Design the base of a 300 mm travel linear slide, 400 a year. The datum is the base centre at the idle end: x along, y across, z up.

- Two 440 mm rails, 15 wide, at y ±45 with their undersides at z 19; M4 at 60 mm pitch from x 45
- Carriage 140 long, underside at z 47; buffers take 5 mm at each end
- Bearing block at x 391 on z 7.5: M5 at y ±28, dowels at y ±8
- Mounting from inside by M6 at x 118 and 258, y ±62, with dowels on the centre line
- End plates: M6 at y ±50, z 9.5; M4 at y ±71.25, z 36; dowels at y ±39, z 9.5
- Sensors on the plane y −75, z 14: M3 pairs 19 apart about x 71, 319 and 379
- Cable shelf on y +75: M4 at x 90, 230 and 370, z 32

The bearing block pushes with 4,200 N. The carriage brings 75 N m.

Travel sets the length: 300 + 140 + 2 × 5 = 450 mm. Every cross-section is the same, and 400 pieces use 180 m a year, so a die for a 6063 channel pays better than milling each from solid.

The channel is 150 mm wide with an 8 mm floor and 7.5 mm walls. The walls stop at 46 mm, 1 mm under the carriage. Two solid ribs carry the rails.

An extruded face isn't true enough for rails, so the profile has stock on the ribs. Their seats are milled to z 19, each with a 3 mm shoulder on the outside that the rail is pushed against. The bearing's bed is cut 0.5 mm into the floor in the same set-up, which keeps screw and rails parallel.

Two 5 mm dowels take the bearing's thrust: 4,200 / (2 × 19.6) = 107 MPa in shear. Holes in ends and walls are drilled in a jig, then the body is anodised.

The model, in CadQuery:

```python
"""Short body."""

import cadquery as cq

SIDES = (-1, 1)
CLEAR = {3: 3.4, 4: 4.5, 5: 5.5, 6: 6.6, 8: 9}
SHORT = 450
MODULE_HALF, MODULE_FLOOR, MODULE_WALL, WALL_TOP = 75, 8, 7.5, 46
SEAT_TOP = 19
SEAT_W = 22
RAIL_Y = 45
SHOULDER_H = 3
BED = 7.5
RAIL_W = 15
RAIL_PITCH = 60
RAIL_FIRST = 45
LAND_HOLE = (62, 70)
DOWEL, DOWEL_OUT, DOWEL_PRESS, DOWEL_SLIP = (5, 14), 7, 4.98, 5.1  # ISO 2338 m6, pressed into one piece and a slip fit in the other
CROSSING = 188  # midway between the short body's mounting screws
MOUNT_X = (CROSSING - LAND_HOLE[1], CROSSING + LAND_HOLE[1])
END_BOLTS = [(s * 50, SEAT_TOP / 2) for s in SIDES]
WALL_BOLTS = [(s * (MODULE_HALF - MODULE_WALL / 2), 36) for s in SIDES]
END_DOWELS = [(s * 39, SEAT_TOP / 2) for s in SIDES]
SUPPORT_BACK = 69
SUPPORT_T = 20
SUPPORT_BOLT = 28
SUPPORT_DOWEL = 8
SENSOR_Z = 14
SENSOR_SCREW = 9.5
LIMIT_AT = 71
HOME_STEP = 60
SHELF_HOLES, SHELF_HOLE_Z = (90, 230, 370), 32


def rods(plane, origin, d, points, length):
    """Rods on the points of a plane; a negative length runs against its normal."""
    return cq.Workplane(plane, origin=origin).pushPoints(points).circle(d / 2).extrude(length)


def mirrored(half):
    """An outline from its right half, given from the bottom up."""
    return half + [(-x, y) for x, y in reversed(half)]


def body_section():
    """Each rail is pushed out against a shoulder."""
    inner, seat = MODULE_HALF - MODULE_WALL, (RAIL_Y - SEAT_W / 2, RAIL_Y + SEAT_W / 2)
    edge, top = RAIL_Y + RAIL_W / 2, SEAT_TOP + SHOULDER_H
    groove = [(MODULE_HALF, 22), (MODULE_HALF - 1.5, 22), (MODULE_HALF - 1.5, 26), (MODULE_HALF, 26)]
    return mirrored([(MODULE_HALF, 0), *groove, (MODULE_HALF, WALL_TOP), (inner, WALL_TOP), (inner, MODULE_FLOOR), (seat[1], MODULE_FLOOR),
                     (seat[1], top), (edge, top), (edge, SEAT_TOP), (seat[0], SEAT_TOP), (seat[0], MODULE_FLOOR)])


def support_bolts(half=SUPPORT_BOLT):
    return [(SHORT - SUPPORT_BACK + SUPPORT_T / 2, s * half) for s in SIDES]


rail_holes = [(x, s * RAIL_Y) for x in range(RAIL_FIRST, SHORT - RAIL_FIRST + 1, RAIL_PITCH) for s in SIDES]
mount_holes = [(x, s * LAND_HOLE[0]) for x in MOUNT_X for s in SIDES]
dowel_sockets = [(x, 0) for x in MOUNT_X] + support_bolts(SUPPORT_DOWEL)

# The limit, home and limit sensors, as x from the idle end.
sensor_places = (LIMIT_AT, SHORT - LIMIT_AT - HOME_STEP, SHORT - LIMIT_AT)
sensor_holes = [(x + s * SENSOR_SCREW, SENSOR_Z) for x in sensor_places for s in SIDES]

bed = (
    cq.Workplane("XY", origin=(SHORT, 0, BED))
    .box(2 * (SUPPORT_BACK + 12), 2 * RAIL_Y - SEAT_W, MODULE_FLOOR - BED, centered=(True, True, False))
    .edges("|Z")
    .fillet(11)
)

body = (
    cq.Workplane("YZ")
    .polyline(body_section())
    .close()
    .extrude(SHORT)
    .cut(bed)
    .cut(rods("XY", (0, 0, SEAT_TOP), 4, rail_holes, -11))
    .cut(rods("XY", (0, 0, 0), CLEAR[6], mount_holes, MODULE_FLOOR))
    .cut(rods("XY", (0, 0, 0), DOWEL_SLIP, dowel_sockets, DOWEL_OUT + 1))
    .cut(rods("XY", (0, 0, 0), 5, support_bolts(), MODULE_FLOOR))
)

for x, way in ((0, 1), (SHORT, -1)):
    body = (
        body.cut(rods("YZ", (x, 0, 0), 6, END_BOLTS, way * 16))
        .cut(rods("YZ", (x, 0, 0), 4, WALL_BOLTS, way * 17))
        .cut(rods("YZ", (x, 0, 0), DOWEL_PRESS, END_DOWELS, way * (DOWEL[1] - DOWEL_OUT + 1)))
    )

body = (
    body.cut(rods("XZ", (0, -MODULE_HALF, 0), 3, sensor_holes, -MODULE_WALL))
    .cut(rods("XZ", (0, MODULE_HALF, 0), 4, [(x, SHELF_HOLE_Z) for x in SHELF_HOLES], MODULE_WALL))
)

result = body
```
